This is one of two upright side walls of a take-out robot's cantilevered beam, 3,100 mm long; 40 are needed a year. Measure from the beam's root end and from its mounting face. The deck's underside lies at 614 mm height. A front foot, 20 mm thick, passes under the wall from 680 to 840 mm; a rear foot lies between the two walls. Nothing but the feet may touch the press.

The wall's share of the moving load is 1.3 kN, at most 2,390 mm from the root; the beam's own weight adds about half as much again. A side frame bolts on with M10 screws at 26, 214, 866 and 1,054 mm, each at heights 45 and 125 mm. Seven cables and an air hose, side by side over 108 mm, come through at 290 mm, height 500 mm. The tip should be light.

The wall works as a deep cantilever over the front foot, so depth matters more than thickness. I laser-cut it from 4 mm S235, which welds to the deck and feet and gets every opening in the same cut.

Over the foot it is 594 mm deep. The moment is 1.3 kN x 1.63 m = 2.1 kN m, which gives about 9 MPa, or some 14 MPa with the beam's own weight. The moment falls toward the tip, so the lower edge rises from 1,040 mm to 2,180 mm and leaves 234 mm of depth. The moving load gives about 7.5 MPa there.

The lower edge stays 3 mm above the mounting face, so the beam rests on its feet alone. A notch 162 mm long, from 679 to 841 mm, lets the front foot pass. The foot takes up 160 mm, so a notch of just that length would leave no play, and a foot slightly over size wouldn't go in; the weld bridges the 1 mm at each end. The cable slot is 140 x 50 mm with 20 mm corners, which leaves room for an edge trim. Eight 11 mm holes take the frame's M10 screws.

The model, in build123d:

```python
"""Left web. The beam's root end lies at y = 280 and its tip toward -y; z = 0 is the mounting face."""

from functools import cache
from build123d import *

X, Y, Z = Vector(1, 0, 0), Vector(0, 1, 0), Vector(0, 0, 1)
SIDES = (-1, 1)
CLEARANCE = {3: 3.4, 4: 4.5, 5: 5.5, 6: 6.6, 8: 9, 10: 11, 14: 15.5}
SHEET = 4
BEAM_END = 280
DECK_Z = 620
DECK_T = 6
BEAM_L = 3100
BEAM_TIP = BEAM_END - BEAM_L
WEB_TOP = DECK_Z - DECK_T
HEEL_Y, HAUNCH_Y, TIP_Z = -760, -1900, 380  # the taper toward the tip
FOOT_L = 160
FOOT_T = 20
FOOT_RELIEF = 3
FOOT_PLAY = 1  # between the notch and each end of the front foot
FRONT_FOOT_Y = -480
CABLE_SLOT_Y, CABLE_SLOT_L, CABLE_SLOT_W, CABLE_SLOT_R, CABLE_EXIT_Z = -10, 140, 50, 20, 500
FRAME_YS = (-680, 160)
FRAME_SCREW_Y, FRAME_SCREW_ZS = 94, (45, 125)
FRAME_SCREWS = [(j * FRAME_SCREW_Y, z) for j in SIDES for z in FRAME_SCREW_ZS]
LOW = (Align.CENTER, Align.CENTER, Align.MIN)


def on(point, way=Z, x=None):
    """The place at a point whose z points along `way`."""
    return Location(Plane(origin=point, x_dir=x or (Y if abs(way.X) > 0.9 else X), z_dir=way))


def boss(points, way, d, length, mode=Mode.ADD):
    with Locations(*[on(p, way) for p in points]):
        Cylinder(d / 2, length, align=LOW, mode=mode)


def drill(points, way, d, depth):
    boss(points, way, d, depth, Mode.SUBTRACT)


def outline(points, radius=0, plane=Plane.XY):
    with BuildSketch(plane) as sketch:
        with BuildLine():
            Polyline(*points, close=True)
        make_face()
        if radius:
            fillet(sketch.vertices(), radius)
    return sketch.sketch


def rounded(length, width, radius, centre=(0, 0), plane=Plane.XY):
    with BuildSketch(plane) as sketch:
        with Locations(centre):
            RectangleRounded(length, width, radius)
    return sketch.sketch


FOOT_NOTCH = [(FRONT_FOOT_Y + j * (FOOT_L / 2 + FOOT_PLAY), z) for j in SIDES for z in (FOOT_RELIEF, FOOT_T)[::-j]]
WEB_OUTLINE = [(BEAM_END, FOOT_RELIEF), (BEAM_END, WEB_TOP), (BEAM_TIP, WEB_TOP), (BEAM_TIP, TIP_Z), (HAUNCH_Y, TIP_Z), (HEEL_Y, FOOT_RELIEF), *FOOT_NOTCH]


@cache
def make_left_web():
    with BuildPart() as web:
        extrude(outline(WEB_OUTLINE, plane=Plane.YZ), SHEET, dir=X)
        extrude(rounded(CABLE_SLOT_L, CABLE_SLOT_W, CABLE_SLOT_R, (CABLE_SLOT_Y, CABLE_EXIT_Z), Plane.YZ), SHEET, mode=Mode.SUBTRACT)
        drill([(0, tie + y, z) for tie in FRAME_YS for y, z in FRAME_SCREWS], X, CLEARANCE[10], SHEET)
    return web.part


result = make_left_web()
```
